The rear cover of a 32 mm hydraulic cylinder screws into its tube by an M34x1 thread. It is backed off until its oil port points up, so it never ends tight on a shoulder. We need a piece that locks it there and takes the play out of the thread under 5.6 kN of reversing thrust.

The tube's end is 38.1 mm outside, with the thread's mouth inside it. Between it and the cover's 47.6 mm square shoulder there are 5.5 to 6.5 mm, depending on where the port lines up. In that gap the cover's M34x1 male thread is exposed, except for a 2 mm relief next to the shoulder. The fitter has ordinary open spanners and can give 40 N m. 500 a year; indoor use.

A thin nut on the cover's own thread, tightened against the tube, does this with no extra machining on either neighbour. At 40 N m it presses with about 40 / (0.2 × 0.034) = 5.9 kN, just above the thrust, so the thread does not rattle.

It is 5 mm thick: the smallest gap leaves 0.5 mm free, and at least 3 mm of its thread still engages beyond the relief. At the pitch diameter half of that length is metal, so it carries the force at about 5900 / (π × 33.4 × 3 / 2) = 37 MPa of shear, which is little for steel.

Hexagon bar, 38.1 mm across flats, matches the tube's outside, so the nut covers its whole end face. The corners are turned to 41 mm, which leaves flats about 15 mm wide for a 1½ inch spanner. Free-cutting steel suits a piece that is only turned, threaded and parted off; zinc protects it.

The model, in CadQuery:

```python
"""Lock ring C."""

import math
import cadquery as cq

EDGE = 0.5
width = 5
tube_thread = 34
flats, corners = 38.1, 41

# Hexagon bar with its corners turned off
turned = cq.Workplane("XY").circle(corners / 2).extrude(width).edges("%CIRCLE").chamfer(EDGE)

result = (
    cq.Workplane("XY")
    .polygon(6, flats / math.cos(math.pi / 6))
    .circle(tube_thread / 2)
    .extrude(width)
    .edges("%CIRCLE")
    .chamfer(0.3)
    .intersect(turned)
)
```
